Job: guide the pull rod of a robot's spring balancer where it leaves the housing. The rod is 50 mm thick and strokes 190 mm. It is pivoted at both ends of the unit, and the springs bear on the housing, so the guide sees only side forces from weight and friction.

Zero is the housing's front face.
- Inward, the housing has a 100 mm bore, 40 mm deep. Beyond it lies a spring with 124 mm inside diameter, and the piston comes no nearer than 265 mm.
- Outward, the rod's eye comes to 79 mm.
- The face is 156 mm across, with six M10 threads on a 124 mm circle.

The guide carries two bronze bushes, 60 mm outside and 50 mm long, and a wiper 65 mm outside and 8 mm wide. Dusty hall; grease must last between services. 1,000 a year.

Side forces on a long rod are best met by bushes far apart. The guide reaches 220 mm into the housing, which puts the bushes' middles 175 mm apart and still stays 45 mm short of the piston.

A pilot of 99.95 x 40 mm centres it in the housing's bore. Behind that the tube is only 80 mm across, so the inner spring has 22 mm of air all round. The flange is 146 x 14 mm and takes six M10 screws; with their heads it stands 24 mm out, clear of the eye.

The bushes press into 60 mm seats at both ends. Between them the bore is 56 mm, which gives each bush a shoulder and leaves a 3 mm space round the rod to pack with grease. A 65 mm seat in the flange holds the wiper.

All of it is round, so it is turned in C45 from tube, and the bolt holes are drilled in a jig.

CAD program (CadQuery, mm):

```python
"""Rod guide."""

import cadquery as cq

CLEAR = {3: 3.4, 4: 4.5, 5: 5.5, 6: 6.6, 8: 9, 10: 11, 12: 13.5, 16: 17.5}
LEAD = 1  # on each edge
PILOT = 0.05
ROD_WIPER = (50, 65, 8)
GUIDE_BOLTS = (124, 6)  # pitch circle, count
BUSH = 60
GUIDE_LONG = 220
GUIDE_FLANGE = 14
WIPER_SEAT = 9

body, pilot, flange = 80 / 2, (100 - PILOT) / 2, 146 / 2
bush, relief, wiper = BUSH / 2, (BUSH - 4) / 2, ROD_WIPER[1] / 2
bottom, shoulder = -GUIDE_LONG, 180 - GUIDE_LONG
seat = GUIDE_FLANGE - WIPER_SEAT
lower, upper = bottom + 50, seat - 50  # the inner ends of the bushes

outside = [
    (body - LEAD, bottom), (body, bottom + LEAD), (body, shoulder),
    (pilot - LEAD, shoulder), (pilot, shoulder + LEAD), (pilot, 0),
    (flange - LEAD, 0), (flange, LEAD),
    (flange, GUIDE_FLANGE - LEAD), (flange - LEAD, GUIDE_FLANGE),
]
# packed with grease between its bushes
inside = [
    (bush + LEAD, bottom), (bush, bottom + LEAD), (bush, lower),
    (relief + LEAD, lower), (relief, lower + LEAD),
    (relief, upper - LEAD), (relief + LEAD, upper),
    (bush, upper), (bush, seat - LEAD), (bush + LEAD, seat),
    (wiper, seat), (wiper, GUIDE_FLANGE - LEAD), (wiper + LEAD, GUIDE_FLANGE),
]

guide = (
    cq.Workplane("XZ")
    .polyline(outside + inside[::-1])
    .close()
    .revolve(360, (0, 0), (0, 1))
)

bolt_holes = (
    cq.Workplane("XY", origin=(0, 0, GUIDE_FLANGE))
    .polarArray(GUIDE_BOLTS[0] / 2, 0, 360, GUIDE_BOLTS[1])
    .circle(CLEAR[10] / 2)
    .extrude(-15)
)

result = guide.cut(bolt_holes)
```
